- A door in a sweeper's plastic roof, opened to lift out the fan.
- Datum: centre of the opening, which is 416 mm long and 460 mm wide with 55 mm corners.
- The roof is 4 mm thick and almost flat. Across, it is straight for 150 mm each side, then curves at 2,600 mm radius. Lengthways its slope eases from 5 to 2°.
- A rubber strip 3 mm wide lines the opening's edge and should be squeezed by 0.5 mm.
- Stops under the front edge lie 4 mm below the roof's outer face.
- Two hinges at the rear, 120 mm off centre; each has two M5 studs 30 mm apart, 190 mm behind the datum.
- Two 19 mm cam locks, 166 mm ahead of the datum and 120 mm off centre.
- Sun, rain, hand loads; nobody stands on it.
- 150 a year.

The door has to continue the roof's surface, so it is formed to the same curves. At 150 a year a one-sided vacuum-forming tool suits such a shallow panel. ASA stands sunlight, and painting gives it the roof's finish.

The finished wall is 4 mm. The door rests on stops 4 mm below the roof's face, so its outer face then lies flush.

It is routed to 411 × 455 mm with 52.5 mm corners. That leaves a 2.5 mm gap all round, which squeezes the 3 mm strip by the 0.5 mm asked.

Four 5.5 mm holes take the hinge studs and two 19.3 mm holes the locks. All are drilled after forming, when the sheet no longer moves. The sheet is routed on a nest shaped to its underside, which keeps its full 4 mm everywhere. Cutting the front edge flat underneath, by up to 0.8 mm, wouldn't let the sheet stand on the router's table: its rear edge lies 27 mm higher, and the cut would only thin the edge that rests on the stops.

The model, in CadQuery:

```python
"""Fan hatch, drawn in its place on the machine: x runs rearward from the front axle, y to the right, z up from the road. The brief's datum lies at (1223, 0, 1689), on the roof's outer face."""

from math import cos, radians, sin
import cadquery as cq

CLEAR = {3: 3.4, 4: 4.5, 5: 5.5, 6: 6.6, 8: 9, 10: 11, 12: 13.5, 14: 15.5, 16: 17.5}  # clearance holes, ISO 273 medium
WALL = 4
CROWN = [150, (2600, -4), (120, -26), 70, (90, -38)]  # half the canopy's section, from its middle; a straight skirt follows
SPINE_START, SPINE_HEADING = (-538, 570), 82
SPINE = [(270, -40), 800, (1500, -7), 240, (780, -30), 300, (4000, -3), 330, (160, -68), 470, (800, -24), 430]  # the canopy's centre line, nose to tail
FAN_HATCH_AT, FAN_HATCH = (1223, 0), (416, 460, 55)  # the fan lifts out through the roof
SEAM = 2.5  # round each hatch


def walk(start, heading, steps):
    """Stations (x, z, heading) at the ends of a curve's steps; its arcs all turn right."""
    x, z = start
    out = [(x, z, heading)]
    for step in steps:
        a = radians(heading)
        if isinstance(step, tuple):
            radius, turn = step
            heading += turn
            b = radians(heading)
            x += radius * (sin(a) - sin(b))
            z += radius * (cos(b) - cos(a))
        else:
            x += step * cos(a)
            z += step * sin(a)
        out.append((x, z, heading))
    return out


def side_view(station):
    """The plane square to a curve in the side view: its x runs across the machine, its y is the curve's left."""
    x, z, heading = station
    a = radians(heading)
    return cq.Plane(origin=(x, 0, z), xDir=(0, 1, 0), normal=(cos(a), 0, sin(a)))


def crown_point(side, inset, angle):
    """A point on the crown's wide arc, to the right (side 1) or left (side -1) of the flat middle."""
    radius, a = CROWN[1][0], radians(angle)
    return (
        side * (CROWN[0] + (radius - inset) * sin(a)),
        (radius - inset) * cos(a) - radius,
    )


def along(station, step):
    """The roof's sheet, carried from a station of the side view through one step."""
    turn = abs(CROWN[1][1])
    section = (
        cq.Workplane(side_view(station))
        .moveTo(*crown_point(-1, 0, 0))
        .lineTo(*crown_point(1, 0, 0))
        .threePointArc(crown_point(1, 0, turn / 2), crown_point(1, 0, turn))
        .lineTo(*crown_point(1, WALL, turn))
        .threePointArc(crown_point(1, WALL, turn / 2), crown_point(1, WALL, 0))
        .lineTo(*crown_point(-1, WALL, 0))
        .threePointArc(crown_point(-1, WALL, turn / 2), crown_point(-1, WALL, turn))
        .lineTo(*crown_point(-1, 0, turn))
        .threePointArc(crown_point(-1, 0, turn / 2), crown_point(-1, 0, 0))
        .close()
    )
    if isinstance(step, tuple):
        radius, angle = step
        return section.revolve(abs(angle), (0, -radius, 0), (1, -radius, 0))
    return section.extrude(step)


STATIONS = walk(SPINE_START, SPINE_HEADING, SPINE)

HINGE_STUDS, HINGE_STUD_Y, LOCK_REACH, LOCK_D = (-15, 15), 17, 42, 19.3
HINGES_Y = (-120, 120)  # of the canopy's hinges and locks


def holes_on_roof(station, x, back, ys, d, reach=10):
    """Cutters square to the roof's flat middle, a distance back down the slope from x."""
    x0, z0, heading = STATIONS[station]
    a = radians(heading)
    plane = cq.Plane(origin=(x0, 0, z0), xDir=(cos(a), 0, sin(a)), normal=(-sin(a), 0, cos(a)))
    run = (x - x0) / cos(a) - back
    return (
        cq.Workplane(plane)
        .pushPoints([(run, y) for y in ys])
        .circle(d / 2)
        .extrude(reach, both=True)
    )


roof = along(STATIONS[5], SPINE[5])
for k in (6, 7):
    roof = roof.union(along(STATIONS[k], SPINE[k]))

outline = (
    cq.Workplane("XY", origin=(*FAN_HATCH_AT, 0))
    .rect(FAN_HATCH[0] - 2 * SEAM, FAN_HATCH[1] - 2 * SEAM)
    .extrude(2500)
    .edges("|Z")
    .fillet(FAN_HATCH[2] - SEAM)
)

hinge_holes = holes_on_roof(
    7,
    FAN_HATCH_AT[0] + (FAN_HATCH[0] - SEAM) / 2,
    HINGE_STUD_Y,
    [y + stud for y in HINGES_Y for stud in HINGE_STUDS],
    CLEAR[5],
)
lock_holes = holes_on_roof(5, FAN_HATCH_AT[0] - FAN_HATCH[0] / 2 + LOCK_REACH, 0, HINGES_Y, LOCK_D)

result = roof.intersect(outline).cut(hinge_holes).cut(lock_holes)
```
